- Sits inside a round stainless hull, behind a carrying handle, and passes the handle's pull into the thin wall.
- Wall: 1.52 mm thick, inside radius 220.5 mm, upright. The part is bedded on it in polyurethane sealant, which also shuts the screw holes in the wall.
- Four M5 screws pass through it outward, all parallel. They lie on one horizontal line, 14 and 36 mm to each side of the middle. Their heads, with 1 mm nylon washers, bear on this part and stand 3.8 mm high.
- When the whole instrument hangs on one handle, each screw pulls with about 370 N.
- A removable top is lowered past it at a radius of 200 mm; heads and washers must stay clear of that.
- Damp air inside the hull. Ten needed each year.

Parallel screws in a round wall would each bear on one side of the head. This block turns the curve into a flat: its outer face follows the 220.5 mm radius and its inner face is plane, so all four heads sit square.

It is 90 mm long and 25 mm high. Four pulls of 370 N then spread over 2,250 mm², about 0.7 MPa on the wall, where bare washers could dent it. The curve makes it 8.8 mm thick in the middle and 4.2 at the ends, with 5.8 left at the outer screws. The flat lies 211.7 mm from the axis, so the heads end near 208 and clear the passing top by about 8 mm.

At ten a year I mill it from 6061 bar, with plain 5.5 mm holes. Bare 6061 stands damp air, but not a wet joint with stainless steel: the sealant keeps water out from between block and wall, and the nylon washers part the block from the screw heads.

CAD program (build123d, mm):

```python
"""Handle backer. The origin is the middle of its flat inner face, 211.7 from the hull's axis; x points outward, z up."""

from build123d import *

GAUGE_16 = 1.52
CLEAR = {2: 2.4, 3: 3.4, 4: 4.5, 5: 5.5}  # clearance holes, ISO 273 medium
HULL_D = 444
HULL_WALL = GAUGE_16
HANDLE_SCREWS = (-36, -14, 14, 36)
SADDLE_H = 25
BACKER_L, BACKER_T = 90, 8.8
BACKER_X = HULL_D / 2 - HULL_WALL - BACKER_T

with BuildPart() as backer:
    with BuildSketch():
        Rectangle(20, BACKER_L, align=(Align.MIN, Align.CENTER))
        with Locations((-BACKER_X, 0)):
            Circle(HULL_D / 2 - HULL_WALL, mode=Mode.INTERSECT)
    extrude(amount=SADDLE_H / 2, both=True)
    with Locations(Plane.YZ), Locations(*[(y, 0) for y in HANDLE_SCREWS]):
        Hole(CLEAR[5] / 2)

result = backer.part
```
